Please design the trim that frames the lit chest window of a toy robot and keeps the window in. It should read as metallic blue against a white body. Datum: robot's centre line, y up from the hip axis, z forward.

The window is a triangle, point down at y 36.2, top corners at ±14.4, y 54. Its flange reaches 0.9 outside that, lies on the chest at z 24.8 and ends at z 25.85; the pane itself rises to z 27.7. Under the flange the chest has a seat of the same outline, raised from the skin and widening 1° on each side towards it; clear that too. The white plates beside you leave an opening of half width 11.8 at y 33.3, 17 at y 56.4, 12 at y 57.6 and 13.2 at y 69.6, measured at z 0 and widening 1° forward on each side; they stand 1.5 above the skin. The chest has 2.15 holes at (±8.4, 37) and (±6, 61.4), with inner faces at z 21.2 and 15.1. Children will pick at the edges. 100,000 a year.

The frame must trap a loose window, fill a given opening and resist picking fingers. I mould it in ABS as a separate piece, because blue next to white is easiest to spray before the two meet.

The plate follows the chest's curve and stands 1.2 mm above it, just below the white plates at its sides, which shelter its edge. Draft on both edges leaves a gap of about 0.3 to 0.8 mm between them. Round the window it rises to a bezel 1.8 mm wide at z 27.6, almost level with the pane. Underneath, a step at z 25.9 covers the flange with 0.05 mm to spare, so the window is held without glue or screws of its own.

Four 2 mm studs pass through the chest's holes. They are moulded straight and 3 mm too long, then formed hot into 4 mm heads inside the body, where a child cannot reach them.

The part in build123d (millimetres):

```python
"""Chest frame."""

import math
from bisect import bisect
from functools import cache
from itertools import accumulate
from build123d import *

def rect(x0, x1, y0, y1, r=0):
    return [(x0, y0, r), (x1, y0, r), (x1, y1, r), (x0, y1, r)]


def both(corners):
    """A symmetric outline from its +X half."""
    return [*corners, *((-c[0], *c[1:]) for c in corners[::-1] if c[0])]


SKIN_DRAFT = 1.5
RIB_DRAFT = 0.6
STUD_D = 2.0
TORSO = ((9, 0.5), ((-15.4, -17, 17, -16, 18.5, 2.8), (1, -25.6, 25.6, -19, 20, 3), (10, -28.8, 28.8, -19, 20, 3), (17, -29.6, 29.6, -19, 19.8, 3), (23, -30.2, 30.2, -19, 20.6, 3),
                    (31, -31.8, 31.8, -20, 23, 3), (41, -33, 33, -21, 24.4, 3), (70, -32.6, 32.6, -21, 24.2, 3)), (21, 0.85))
TRIM_PROUD = 1.2
CHEST_FRAME = both([(11.8, 33.3, 2), (17, 56.4, 2.2), (12, 57.6), (13.2, 69.6)])
WINDOW, WINDOW_Z = both([(0, 36.2, 1.2), (14.4, 54, 1.4)]), (24.8, 25.9, 27.6)  # seat, top of the flange, bezel
FRAME_STUDS = ((-8.4, 37, 21.2), (8.4, 37, 21.2), (-6, 61.4, 15.1), (6, 61.4, 15.1))


def section(y, x0, x1, high, n, base, slope):
    """Half an outline across Y, from z = base to high. n: 2 is an ellipse, 6 nearly square. It leans in by slope, the draft."""
    x, wide, rise = (x0 + x1) / 2, (x1 - x0) / 2, high - base
    lean = min(slope * abs(rise), 0.6 * wide)
    turns = [k * math.pi / 400 for k in range(401)]
    ups = [abs(math.sin(t)) ** (2 / n) if 0 < k < 400 else 0 for k, t in enumerate(turns)]
    fine = [Vector(x + (wide - lean * u) * math.copysign(abs(math.cos(t)) ** (2 / n), math.cos(t)), y, base + rise * u) for t, u in zip(turns, ups)]
    run = [0, *accumulate((b - a).length for a, b in zip(fine, fine[1:]))]
    spots = [(bisect(run, s := run[-1] * k / 12) - 1, s) for k in range(1, 12)]
    points = [fine[0], *(fine[i] + (fine[i + 1] - fine[i]) * ((s - run[i]) / (run[i + 1] - run[i])) for i, s in spots), fine[-1]]
    ways = [Vector(-lean, 0, way * rise).normalized() * (run[-1] / 12) for way in (1, -1)]
    return Wire([Edge.make_spline(points, ways, parameters=list(range(13)), scale=False), Edge.make_line(fine[-1], fine[0])])


def rounded(row, depth, keep):
    """Rows that close an end over depth: keep 0 gives a dome, 1 a barrel that keeps its width."""
    y, x0, x1, z0, z1, n = row
    x, out = (x0 + x1) / 2, []
    for f in (0.12, 0.2, 0.3, 0.4, 0.5, 0.6, 0.7, 0.8, 0.87, 0.93, 0.97, 0.99, 1):
        fx = keep + (1 - keep) * f
        out.append((y + depth * (1 - math.sqrt(1 - f * f)), x + (x0 - x) * fx, x + (x1 - x) * fx, z0 * f, z1 * f, n))
    return out


def even(rows):
    """Rows at even steps, on curves that pass through the given ones and never overshoot them."""
    steps = [math.hypot(b[0] - a[0], max(abs(v - u) for u, v in zip(a[1:5], b[1:5]))) for a, b in zip(rows, rows[1:])]
    rates = [[(v - u) / h for u, v in zip(a, b)] for a, b, h in zip(rows, rows[1:], steps)]
    slopes = [rates[0], *([2 * p * q / (p + q) if p * q > 0 else 0 for p, q in zip(a, b)] for a, b in zip(rates, rates[1:])), rates[-1]]
    out, count = [], min(max(round(sum(steps) / 4), 14), 28)
    for i in range(count):
        s, k = i * sum(steps) / (count - 1), 0
        while k < len(steps) - 1 and s > steps[k]:
            s, k = s - steps[k], k + 1
        t, h = s / steps[k], steps[k]
        out.append([(1 + 2 * t) * (1 - t) ** 2 * a + t * (1 - t) ** 2 * h * p + t * t * (3 - 2 * t) * b + t * t * (t - 1) * h * q
                    for a, b, p, q in zip(rows[k], rows[k + 1], slopes[k], slopes[k + 1])])
    return out


@cache
def half(form, side, proud=0.0):
    """One half of a skin, lofted along Y and running a little past its seam. form: (start, rows, end), an end being (depth, keep) or None if open.
    proud moves the surface out, or in if negative."""
    start, rows, end = form
    near = lambda r, k: (r[max(k - 1, 0)], r[min(k + 1, len(r) - 1)])
    slope = lambda a, b, i: (b[i] - a[i]) / (b[0] - a[0])
    rows = [(r[0], *(r[i] - proud * math.hypot(1, slope(*near(rows, k), i)) * (1 if i % 2 else -1) for i in range(1, 5)), r[5]) for k, r in enumerate(rows)]
    for way, how in ((1, start), (-1, end)):
        first, *rest = rows[::way]
        first = (first[0] - way * (proud if how else -proud), *first[1:])
        rows = ((rounded(first, way * max(how[0] + proud, 1), how[1]) if how else [first]) + rest)[::way]
    rows = even(rows)
    steep = [min(math.hypot(1, max(abs(slope(*near(rows, k), i)) for i in (1, 2))), 4) for k in range(len(rows))]
    base = -side * (0.9 - 0.15 * proud)
    return Solid.make_loft([section(*r[:3], r[4] if side > 0 else r[3], r[5], base, math.tan(math.radians(SKIN_DRAFT)) * s) for r, s in zip(rows, steep)])


def outline(corners, grow=0.0, z=0.0):
    """A closed wire through corners, rounded where they have a radius, and moved out all round by grow."""
    if sum(a[0] * b[1] - b[0] * a[1] for a, b in zip(corners, [*corners[1:], corners[0]])) < 0:
        corners = corners[::-1]
    spots, bends = [Vector(c[0], c[1], z) for c in corners], []
    for k, c in enumerate(corners):
        into, away = (spots[k] - spots[k - 1]).normalized(), (spots[(k + 1) % len(spots)] - spots[k]).normalized()
        turn = math.atan2(into.cross(away).Z, into.dot(away))
        out = (into + away).normalized().cross(Vector(0, 0, 1))
        tip, sense = spots[k] + out * (grow / math.cos(turn / 2)), math.copysign(1, turn)
        if len(c) > 2 and c[2]:
            room = 0.46 * min((spots[k] - spots[j % len(spots)]).length for j in (k - 1, k + 1)) / abs(math.tan(turn / 2))
            r = max(min(c[2], room) + sense * grow, 0.15)
            leg = r * abs(math.tan(turn / 2))
            bends.append((tip - into * leg, tip - out * (sense * r * (1 / math.cos(turn / 2) - 1)), tip + away * leg))
        else:
            bends.append((tip,))
    edges = []
    for bend, following in zip(bends, [*bends[1:], bends[0]]):
        edges += [Edge.make_three_point_arc(*bend)] if len(bend) > 1 else []
        edges.append(Edge.make_line(bend[-1], following[0]))
    return Wire(edges)


def slab(corners, z0, z1, draft=1.0, grow=0.0):
    """An outline at z0, extruded to z1. It narrows on the way by draft, or widens if that is negative."""
    shrink = abs(z1 - z0) * math.tan(math.radians(draft))
    if not draft:
        return Solid.extrude(Face(outline(corners, grow, z0)), (0, 0, z1 - z0))
    return Solid.make_loft([outline(corners, grow, z0), outline(corners, grow - shrink, z1)], ruled=True)


def turned(profile, at=(0, 0, 0), along=(0, 0, 1), seam=(1, 0, 0)):
    """A body of revolution; profile: corners (radius, height) about the axis through at."""
    plane = Plane(at, x_dir=seam, z_dir=Vector(seam).cross(Vector(along)))
    return Solid.revolve(plane * Face(outline(profile)), 360, Axis(at, along))


def within(solid, corners, z0, z1, draft=1.0, grow=0.0):
    """What of a solid lies inside a slab."""
    return solid - (slab(rect(-160, 160, -160, 160), -110, 110, 0) - slab(corners, z0, z1, draft, grow))


def stud(at, root, seat, staked):
    """A stud from root down through a wall whose far face is at seat. It is moulded 1.5 d proud, and staked to a head of the same volume."""
    d, head = STUD_D, 0.46 * STUD_D
    on = lambda z: (d / 2 - 0.02 + (z - seat) * math.tan(math.radians(RIB_DRAFT)), z)
    end = [on(seat), (d, seat), (0.75 * d, seat - head)] if staked else [on(seat - 1.5 * d)]
    return turned([(0, root), on(root), *end, (0, end[-1][1])], (*at, 0))


def trim_studs(spots, staked):
    """Studs behind a trim plate, through the torso's wall."""
    return [stud((x, y), z + 7, z, staked) & half(TORSO, 1, 0.6) for x, y, z in spots]


staked = True

_, flange, top = WINDOW_Z
with BuildPart() as part:
    add(within(half(TORSO, 1, TRIM_PROUD), CHEST_FRAME, 10, 30, 1, -0.05))
    add(slab(WINDOW, top, 22, -6, 1.9))
    add([half(TORSO, 1, 0.04), slab(WINDOW, flange, 15, -1, 1.05), slab(WINDOW, 15, 30, 0, 0.08)], mode=Mode.SUBTRACT)
    add(trim_studs(FRAME_STUDS, staked))

result = part.part
```
